Two timer boards share a toaster's shell with a cage whose rear wall reaches about 270 °C in normal use. This part separates them and carries the boards, which must stay below 80 °C in a 35 °C kitchen. One per toaster, 15,000 a year.

Datum: its rear face is y = 0 (rearward positive), the deck's top z = 0, the machine's middle x = 0.

- Live terminals end at y = −16.
- The shell is lowered over it: side rims come in to x = ±150 at top and bottom, the side walls between them lie at x = ±164.2, the roof's underside is at z = 166.9.
- Board supports snap into 4 mm holes in 1 mm sheet at x = ±34 and ±142, z = 22.7 and 56.7.
- Wire saddles 12 mm wide and 14 mm high stand in its plane at x = ±142.5.
- The deck offers slots of 13 x 1.6 mm at x = ±24, y = −0.5, and M4 screws from below at x = ±54 and ±114, y = −8.

It must be earthed through its fixing.

The part stops direct radiation and holds back hot air, so it is as large as the shell lets it be: 298 mm wide, 1 mm inside each shell rim, and up to 2.2 mm below the roof. It doesn't fill the section: between the rims the shell's sides stand 15.2 mm off its edges, and hot air can pass there to the boards. Galvanised DX51D, 1 mm, reflects heat, conducts to earth and suits the snap-in supports. A progressive die makes it in one piece.

A 14 mm flange along the top stiffens the free edge. Two feet, each 100 mm wide, are bent forward at the bottom, away from the boards. Four M4 threads in drawn collars pull them onto the deck, steel on steel. Two 12 mm tabs drop into the deck's slots and locate the sheet before the screws go in.

The lower corners are notched 15 x 17 mm, which clears the saddles by 2.5 mm at the side and 3 mm above. Eight 4 mm holes take the board supports. The board temperature still has to be measured, with the shell on and the gaps at the sides open. If it reaches 80 °C, a 14 mm strip inside each side wall, in the shield's plane and reaching in to x = ±150, must close them.

The part in CadQuery (millimetres):

```python
"""Heat shield. Its rear face lies on y = 0; z counts from the worktop, so the deck's top is at z = 32.3. It stands between the cage and the boards, which it carries; the wires pass its lower corners."""

import math

import cadquery as cq

SIDES = (-1, 1)
WIDTH = 330
HEIGHT = 200
RIM = 15
FOOT_H = 15
DECK_T = 1.5
PLATE_T = 0.8
SPACER_L = 15
PLATE_TOP = FOOT_H + PLATE_T
DECK_Z = PLATE_TOP + SPACER_L
BASE_TOP = DECK_Z + DECK_T
HOOD_TAB_W = 12
SHIELD_Y, SHIELD_T, SHIELD_FLANGE, SHIELD_FOOT, SHIELD_TABS = 93, 1, 14, 100, (-24, 24)  # SHIELD_Y is the rear face's place in the toaster; here that face lies on y = 0
SHIELD_W, SHIELD_TOP, SHIELD_NOTCH = WIDTH - 2 * RIM - 2, HEIGHT - 3, 15  # the shell's rims just pass over it
BOARD_X = 88
BOARD_Z = 72
BOARD_L = 118
BOARD_W = 44
SUPPORT_HOLE = 4
SUPPORTS = [(a * (BOARD_L / 2 - 5), b * (BOARD_W / 2 - 5)) for a in SIDES for b in SIDES]
SADDLE_H = 14
CAGE_TAP = 4
COLLAR_H = 1.1
SHIELD_SCREWS = [(s * x, SHIELD_Y - 8) for s in SIDES for x in (54, 114)]


def rounded(points, width, height, radius, t):
    """Upright plates with rounded corners, centred on the points (x, z)."""
    return cq.Workplane("XZ").pushPoints(points).rect(width, height).extrude(t).edges("|Y").fillet(radius)


def flange(corner, way, width, reach, t, tip=1):
    """A flange bent square on an inside radius of t: the sheet runs up (way 1) or down (way -1) to the outside corner, then reach along -y."""
    c = math.sqrt(0.5)
    return (
        cq.Workplane("YZ", origin=corner)
        .moveTo(0, -2 * t * way)
        .threePointArc((-2 * t + 2 * t * c, way * (-2 * t + 2 * t * c)), (-2 * t, 0))
        .lineTo(-reach, 0)
        .lineTo(-reach, -t * way)
        .lineTo(-2 * t, -t * way)
        .threePointArc((-2 * t + t * c, way * (-2 * t + t * c)), (-t, -2 * t * way))
        .close()
        .extrude(width / 2, both=True)
        .faces("<Y")
        .edges("|Z")
        .fillet(tip)
    )


def lance(sheet, corner, width, reach, t, tip=1):
    """The same flange, bent downwards out of a window with reliefs."""
    gap = max(1.5 * t, 2)
    x, _, z = corner
    length = reach + 1.2 * t + gap
    window = rounded([(x, z + 3 * t - length / 2)], width + 2 * gap, length, 0.8, t)
    tongue = cq.Workplane("XZ").center(x, z + 2.5 * t).rect(width, t).extrude(t)
    return sheet.cut(window.cut(tongue)).union(flange(corner, -1, width, reach, t, tip))


def collars(sheet, points, z, d, t):
    """Tapped holes, drawn out upwards to lengthen the thread; z is the sheet's far face."""
    places = cq.Workplane("XY", origin=(0, 0, z)).pushPoints(points)
    outside = places.circle((d + t) / 2).extrude(t + COLLAR_H)
    bore = places.circle(d / 2).extrude(t + COLLAR_H)
    return sheet.union(outside).cut(bore)


t, half, low = SHIELD_T, SHIELD_W / 2, BASE_TOP + 0.5
wall_h = SHIELD_TOP - 2 * t - low

shield = (
    cq.Workplane("XZ")
    .center(0, low + wall_h / 2)
    .rect(SHIELD_W, wall_h)
    .extrude(t)
    .cut(rounded([(s * half, BASE_TOP) for s in SIDES], 2 * SHIELD_NOTCH, 2 * (SADDLE_H + 3), 3, t))
)
shield = shield.edges("|Y").edges("<X or >X").edges("<Z").fillet(2)
shield = shield.union(rounded([(x, BASE_TOP) for x in SHIELD_TABS], HOOD_TAB_W, 8, 2, t))  # tabs into the deck
shield = shield.cut(
    cq.Workplane("XZ")
    .pushPoints([(s * BOARD_X + x, BOARD_Z + z) for s in SIDES for x, z in SUPPORTS])
    .circle(SUPPORT_HOLE / 2)
    .extrude(t)
)

shield = shield.union(flange((0, 0, SHIELD_TOP), 1, SHIELD_W, SHIELD_FLANGE, t, 2))
for s in SIDES:
    foot = (s * (half - SHIELD_NOTCH - SHIELD_FOOT / 2), 0, BASE_TOP)
    shield = lance(shield, foot, SHIELD_FOOT, SHIELD_FLANGE, t, 2)
shield = collars(shield, [(x, y - SHIELD_Y) for x, y in SHIELD_SCREWS], BASE_TOP, CAGE_TAP, t)

result = shield
```
